- Last gear of a small drive, used on both wheels and the brush roller of a floor robot.
- Distances run along the axis from the near face of a 688 ball bearing (8 x 16 x 5 mm), positive toward the load. The inner ring is 10.6 mm across outside; the outer ring starts at 11 mm.
- Driving pinion: 13 teeth, module 0.6, 20 degrees, shift +0.3, centre distance 14.7 mm, from -5.3 to -0.8 mm. The ratio is 36 to 13.
- A fixed 2 mm pin supports the inner end. Its boss ends at -4.95 mm and its tip at +0.8 or +1.2 mm.
- The driven part has a hexagon socket from 5 to 15.3 mm, 6.6 mm across flats at its mouth and narrowing by 0.7 degrees a side to 6.35 mm, and is held by a 2.9 mm tapping screw along the axis that reaches in up to 7.6 mm.
- Wheel: 88 rpm, 0.18 N m, peaks of 0.6 N m, with 14 N of weight at 12.3 mm. Roller: 1,150 rpm, 0.15 N m at most.
- Greased, closed case, 11.8 mm radius round the gear.
- 180,000 a year.

At 0.6 N m the teeth carry 0.6 / 0.0108 = 56 N. On a 4 mm face with a form factor of 0.33 that is about 70 MPa. Glass-filled nylon bears it for short peaks, and moulding makes gear, journal and drive in one piece.

The 36 teeth have a shift of -0.3 to suit the pinion's. The shoulder against the bearing is 10 mm across, so it touches only the inner ring. The journal is 8.04 mm, a light press in the ring.

Beyond it a hexagon of 6.5 mm across flats, narrowing like its socket to 6.24 mm at the tip, carries the torque. Its corners measure 7.5 mm, so the bearing slides over them. Taken as a 6.5 mm round bar, it sees about 11 MPa of shear, and the wheel's load adds about 4 MPa of bending.

A 2.1 mm blind bore turns on the fixed pin, and a 2.3 mm pilot from the other end takes the screw. A wall of 1.4 mm between them keeps grease in. A shallow ring is cored out of the gear's face.

The model, in CadQuery:

```python
"""Output gear."""

import math
import cadquery as cq

DRAFT = 0.7
SLOPE = math.tan(math.radians(DRAFT))
PILOT = 2.3
MODULE = 0.6
WHEEL = 36
SHIFT = 0.3
BACKLASH = 0.1
CASE_H = 20.2
OUTPUT_W = 4
OUTPUT_L = 20
HEX = 6.5
OUTPUT_Z = 15.4
PIN_BORE = 2.1
BEARING = (8, 16, 5)  # 688


def polar(r, angle):
    return r * math.cos(math.radians(angle)), r * math.sin(math.radians(angle))


def hexagon(flats):
    return [polar(flats / math.sqrt(3), 30 + 60 * k) for k in range(6)]


def toothed(teeth, shift):
    """An involute spur gear of 20 degrees, a tooth on +x."""
    pitch, pressure = MODULE * teeth / 2, math.radians(20)
    base, tip, root = pitch * math.cos(pressure), pitch + MODULE * (1 + shift), pitch - MODULE * (1.25 - shift)
    involute = lambda a: math.tan(a) - a
    thick = MODULE * (math.pi / 2 + 2 * shift * math.tan(pressure)) - BACKLASH / 2
    half = lambda r: math.degrees(thick / 2 / pitch + involute(pressure) - involute(math.acos(min(base / r, 1))))
    foot = max(base, root)
    mid = (foot + tip) / 2
    outline = cq.Workplane("XY").moveTo(*polar(root, -half(root)))
    for k in range(teeth):
        on = lambda r, side: polar(r, 360 * k / teeth + side * half(r))
        if k:
            outline = outline.lineTo(*on(root, -1))
        outline = (
            outline.lineTo(*on(foot, -1))
            .threePointArc(on(mid, -1), on(tip, -1))
            .lineTo(*on(tip, 1))
            .threePointArc(on(mid, 1), on(foot, 1))
            .lineTo(*on(root, 1))
        )
    return outline.close()


def turned(*profile):
    """A profile of (r, z) turned about z."""
    return cq.Workplane("XZ").polyline(profile).close().revolve(360, (0, 0, 0), (0, 1, 0))


def pilot(d, mouth, end):
    """A cored hole for a tapping screw, d across at its mouth."""
    return turned((0, mouth), (d / 2, mouth), (d / 2 - SLOPE * abs(end - mouth), end), (0, end))


JOURNAL_L = 6.3


def make_output_gear():
    """Gear, journal for a 688 bearing and drive hexagon; a blind bore shuts in its pin, another takes the driven part's screw.
    z = 0 is the gear's inner face, 4.8 before the bearing's near face; +z points toward the load."""
    shoulder = CASE_H - OUTPUT_Z
    end, journal = shoulder + BEARING[2] - 0.1, BEARING[0] / 2 + 0.02
    gear = toothed(WHEEL, -SHIFT).extrude(OUTPUT_W)
    shaft = turned((0, 1), (5, 1), (5, shoulder), (journal, shoulder), (journal, end - 0.3), (journal - 0.3, end), (0, end))
    drive = (
        cq.Workplane("XY", origin=(0, 0, end - 0.5))
        .polyline(hexagon(HEX))
        .close()
        .extrude(OUTPUT_L - (end - 0.5), taper=DRAFT)
    )
    web_recess = cq.Workplane("XY", origin=(0, 0, OUTPUT_W - 1.3)).circle(8).circle(5.5).extrude(1.3)
    pin_bore = cq.Workplane("XY").circle(PIN_BORE / 2).extrude(JOURNAL_L)
    return (
        gear.union(shaft)
        .union(drive)
        .cut(web_recess)
        .cut(pin_bore)
        .cut(pilot(PILOT, OUTPUT_L, JOURNAL_L + 1.4))
    )


result = make_output_gear()
```
